A pallet conveyor curve hangs from the tracks it connects. At each of its four belt heads, a plate underneath carries the load across to the next track. Positions are from the end of the curve's head.

- Curve's head: flat underside with a 10 mm T-slot; one M8 screw, 13 mm in from the end.
- Next track: one vertical M8 bolt, 25 mm beyond the end. It passes through a spacer block, 29 mm long and 20 mm wide, centred on the bolt, which rests on the plate level with the head's underside.
- Load: 260 N up or down at the bolt.
- Dry, indoors; fitted on site from below.
- 2,400 a year.

The plate is a short cantilever: held at the head's screw and loaded at the bolt, 38 mm away. A flat laser-cut strip with two 9 mm holes is enough, in zinc-plated S235.

It is 25 mm wide, a little more than the block, and 66 mm long. It runs 14 mm past the head's screw and ends 0.5 mm short of the block's far end, so the block is supported over nearly its whole length.

Thickness follows from the load. At the screw hole, 260 × 38 = 9,880 Nmm acts on (25 − 9) × 8²/6 = 171 mm³, which is 58 MPa. At 4 mm it would be 231 MPa, right at yield. With 8 mm there is a factor of four left for knocks.

The part in build123d (millimetres):

```python
"""Joining plate."""

from build123d import *

CLEAR = {3: 3.4, 4: 4.5, 5: 5.5, 6: 6.6, 8: 9}  # clearance holes, ISO 273 medium
PLATE_T, PLATE_W, PLATE_FROM, PLATE_TO, PLATE_R = 8, 25, -14, 52, 2  # from the slot nut's screw
BLOCK_X = 38


def joining_plate_plan():
    with BuildSketch() as plan:
        with Locations((PLATE_FROM, 0)):
            RectangleRounded(PLATE_TO - PLATE_FROM, PLATE_W, PLATE_R, align=(Align.MIN, Align.CENTER))
        with Locations((0, 0), (BLOCK_X, 0)):
            Circle(CLEAR[8] / 2, mode=Mode.SUBTRACT)
    return plan.sketch


with BuildPart() as plate:
    extrude(joining_plate_plan(), PLATE_T)

result = plate.part
```
